Housing for the switchgear of a welding machine, hung beside its power unit.

- Inside: a mounting plate 530 mm wide and 440 mm high, with gear up to 110 mm deep on it. The plate's front lies 23 mm from the housing's back. Plate and gear weigh about 20 kg. The plate is screwed to four spacers 14 mm long, separate parts that are welded to the housing's back.
- Cables enter from behind through six M25 glands, whose nuts measure 32 mm across flats. They must pass below the mounting plate.
- A gasketed door closes the front. It is screwed to four blocks, separate parts that are welded to the side walls inside.
- The gear runs on 460 V. The housing is earthed at an M6 boss, a separate part that is welded to its back inside, in the wide gap between the glands.
- The top is fixed under a steel rail, 63.5 mm wide.
- Room: 650 mm wide, 600 mm high below the rail, 230 mm deep.
- Surroundings: spatter, grinding dust, oil mist and knocks.
- Two a year.

At two a year a folded box needs no tooling. I cut one blank of S235 sheet, 2.66 mm thick, and fold up four sides to make a pan 610 by 585 by 200 mm. Its corners are welded shut against dust and oil. Steel of this gauge stands spatter and can be welded straight to the rail.

The mounting plate leaves about 37 mm at each side for wiring. The gear ends 133 mm from the back, so about 67 mm remain in front of it for cables and the door's fittings.

Six holes of 25.5 mm for the glands lie in one row, 67.5 mm above the bottom edge. The plate sits high in the box, with its lower edge 50 mm above the row, so the gland nuts can be turned. All holes are in the back, and are cut while the sheet is flat.

The part in OpenSCAD (millimetres):

```openscad
// Enclosure, lying on its back: the origin is the middle of the back's outer face, y runs up to the rail and z toward the door.

$fn = 96;

PANEL_DEPTH = 200;
PANEL_W = 610;
PANEL_H = 585;
PANEL_T = 2.66;
GLANDS_U = [-170, 10, 72, 134, 196, 258];
GLAND_V = -225;
GLAND_D = 25;

eps = 0.01;

// A rectangle standing on y = 0, with its two lower corners rounded.
module trough(width, height, r) {
    hull() {
        for (side = [-1, 1])
            translate([side * (width / 2 - r), r])
                circle(r);
        translate([-width / 2, height - 1])
            square([width, 1]);
    }
}

// Section of a sheet folded up on two sides at an inner radius of t.
module channel(width, height, t) {
    difference() {
        trough(width, height, 2 * t);
        translate([0, t])
            trough(width - 2 * t, height, t);
    }
}

// Round holes along z.
module bore(d, z0, z1, at = [[0, 0]]) {
    for (p = at)
        translate([p[0], p[1], z0 - eps])
            cylinder(d = d, h = z1 - z0 + 2 * eps);
}

// Sheet folded up on four sides at an inner radius of t; the beads that shut its corners are left out
module pan(length, width, height, t) {
    rotate([90, 0, 0])
        linear_extrude(width - 4 * t, center = true)
            channel(length, height, t);
    rotate([90, 0, 90])
        linear_extrude(length - 4 * t, center = true)
            channel(width, height, t);
}

GLAND_HOLES = [for (u = GLANDS_U) [u, GLAND_V]];

difference() {
    pan(PANEL_W, PANEL_H, PANEL_DEPTH, PANEL_T);
    bore(GLAND_D + 0.5, 0, PANEL_T, GLAND_HOLES);
}
```
